The front of our quadcopter's canopy gets a separate cover, which gives the nose its look and hides the openings beneath. It has one neighbour, the canopy. In mm, with x left, y aft and z up from the ground:

- The canopy's recess lies 1.1 under the finished surface. Seen from the side, its edge runs 0.25 outside the line (−58.0, 60.0), (−53.8, 41.4), (−29.4, 29.5), (−5.2, 35.6), (−16.8, 54.6), (−16.7, 60.0) in y and z, with rounded corners, and goes over the top; the line's two ends lie above the roof.
- The finished surface must run on flush. At y −32 it is 57.0 high, with half widths of 16.3 at the shoulder before it is rounded, 20.6 at z 41 and 24.3 at the foot.
- On the centre line, at y −48 and −32, the canopy has 2.0 holes through a 1.0 floor whose top is at z 51.4, reached from below by 1.7 × 5 screws. Each floor closes a round well from above, 4.0 across at the floor and widening upward by 1° a side.

People lift the craft by its nose, so allow 1.5 N. Quantity: 200,000 a year.

What shows here is the surface and the seam, so the cover takes its outside from the same curves as the canopy. It is an ABS injection moulding, 1.0 mm thick in a recess 1.1 mm deep; the 0.1 mm left over keeps it from riding on the floor. The edge leaves an even seam of 0.25 mm.

The sides widen all the way down, so the piece leaves a plain two-part mould. It goes onto the canopy from above, but the recess's rear edge leans forward over the cheeks: each has to spring out by about 1 mm to pass the canopy's side there, and then snaps into the recess.

Two bosses, 3.7 mm across, reach down to the canopy's floor at z = 51.4. A 5 mm screw loses 1 mm in that floor and enters the boss by 4 mm, ample for 1.5 N. The 1.3 mm pilot holes stop about 1 mm under the outer surface, so nothing breaks through on top.

The part in CadQuery (millimetres):

```python
"""Nose cover."""

import cadquery as cq

WALL = 1.0
DRAFT = 1.0
DECK_Z = 28.0
SCREW_L = 5.0
PILOT_D = 1.3
BOSS_D = 3.7
COVER_SCREWS = [(0, -48), (0, -32)]
NOSE_Y = -59.5
TAIL_Y = 50.0
WAIST_Z = 41.0
SHOULDER = 3.2
CROWN = 0.3
CANOPY = [(NOSE_Y, 56.4, 14.6, 18.5, 21.8), (-46, 56.9, 15.7, 19.8, 23.5), (-32, 57.0, 16.3, 20.5, 24.3), (-18, 57.0, 16.4, 20.8, 23.7), (-4, 56.6, 16.3, 20.7, 21.8),
          (10, 56.0, 16.0, 20.1, 20.6), (24, 55.1, 15.6, 19.4, 19.8), (37, 54.0, 15.1, 18.8, 19.2), (TAIL_Y, 52.6, 14.5, 18.1, 18.5)]
COVER_EDGE = [(-58.0, 60.0), (-53.8, 41.4), (-29.4, 29.5), (-5.2, 35.6), (-16.8, 54.6), (-16.7, 60.0)]
WELL_Z = 51.4


def skin(inside=0.0):
    """The canopy's outer shape, or a surface that far inside it; it runs on past nose, tail and foot."""
    rows = [(NOSE_Y - 4, 56.2, 14.2, 18.1, 21.2), *CANOPY[1:-1], (TAIL_Y + 4, 52.1, 14.3, 17.9, 18.3)]
    sections = []
    for y, crown, *widths in rows:
        shoulder, waist, foot = (w - inside * k for w, k in zip(widths, (0.75, 1.03, 1.02)))
        corner, knee = cq.Vector(shoulder, crown - CROWN - inside), cq.Vector(waist, WAIST_Z)
        ridge, cut = cq.Vector(0, crown + CROWN - inside), SHOULDER - 0.55 * inside
        below = corner + (knee - corner).normalized() * cut
        above = corner + (ridge - corner).normalized() * cut
        base = cq.Vector(foot + (foot - waist) * 0.15, DECK_Z - 2)
        section = (
            cq.Workplane("XZ", origin=(0, y, 0))
            .moveTo(base.x, base.y)
            .bezier([(knee.x, knee.y), (below.x, below.y)], includeCurrent=True)
            .bezier([(corner.x, corner.y), (above.x, above.y)], includeCurrent=True)
            .bezier([(0, 2 * (crown - inside) - above.y), (-above.x, above.y)], includeCurrent=True)
            .bezier([(-corner.x, corner.y), (-below.x, below.y)], includeCurrent=True)
            .bezier([(-knee.x, knee.y), (-base.x, base.y)], includeCurrent=True)
            .close()
        )
        sections.append(section.val())
    return cq.Workplane(obj=cq.Solid.makeLoft(sections))


def cover_zone():
    return cq.Workplane("YZ").polyline(COVER_EDGE).close().extrude(30, both=True).edges("|X").fillet(2.5)


def make_nose_cover():
    screws = cq.Workplane("XY", origin=(0, 0, WELL_Z)).pushPoints(COVER_SCREWS)
    bosses = screws.circle(BOSS_D / 2).extrude(56.4 - WELL_Z, taper=-DRAFT)
    pilots = (
        cq.Workplane("XY", origin=(0, 0, WELL_Z - 1))
        .pushPoints(COVER_SCREWS)
        .circle(PILOT_D / 2)
        .extrude(SCREW_L + 0.5)
    )
    return skin().intersect(cover_zone()).cut(skin(WALL)).union(bosses).cut(pilots)


result = make_nose_cover()
```
